The bending head of a tube bender hangs from a vertical back plate like a shelf. Two upright stiffeners below the shelf keep it from sagging. Design the stiffener; both are the same. Datum: the corner where the back plate's front face meets the underside of the shelf's bottom plate.

- The shelf's bottom plate reaches 100 mm forward, and the back plate 189 mm down.
- The head's weight, with its arm swung forward, puts 2.1 kN·m on the joint, shared by the two.
- A gearbox hangs below the shelf. Its rear face is 119 mm in front of the back plate.
- Both neighbours are weldable steel plate.
- The load is steady, with small shocks at each bend.

We need 120 a year.

The moment tries to fold the shelf down against the back plate, so the stiffener is a triangular web, deep where it meets the back plate. It is laser-cut from 19 mm S235 and welded along both edges.

It runs 95 mm out under the shelf, just inside the 100 mm plate, and stays 24 mm clear of the gearbox. Down the back plate it runs 175 mm, which leaves 14 mm at the bottom for the weld's end.

At the back plate each web takes 1.05 kN·m on a section of 19 × 175² / 6 = 97,000 mm³, or about 11 MPa. Strength is therefore not what limits it. The sloping edge drops metal that would carry little. Both tips are left 20 mm wide and not drawn to a point, because a sharp tip burns away in welding.

The model, in OpenSCAD:

```openscad
// Head knee.

$fn = 96;

T19 = 19.05;

// An outline in (y, z), extruded across X and centred about zero.
module prism(corners, width) {
    rotate([90, 0, 90])
        linear_extrude(height = width, center = true)
            polygon(corners);
}

prism([[0, 0], [-95, 0], [-95, -20], [-20, -175], [0, -175]], T19);
```
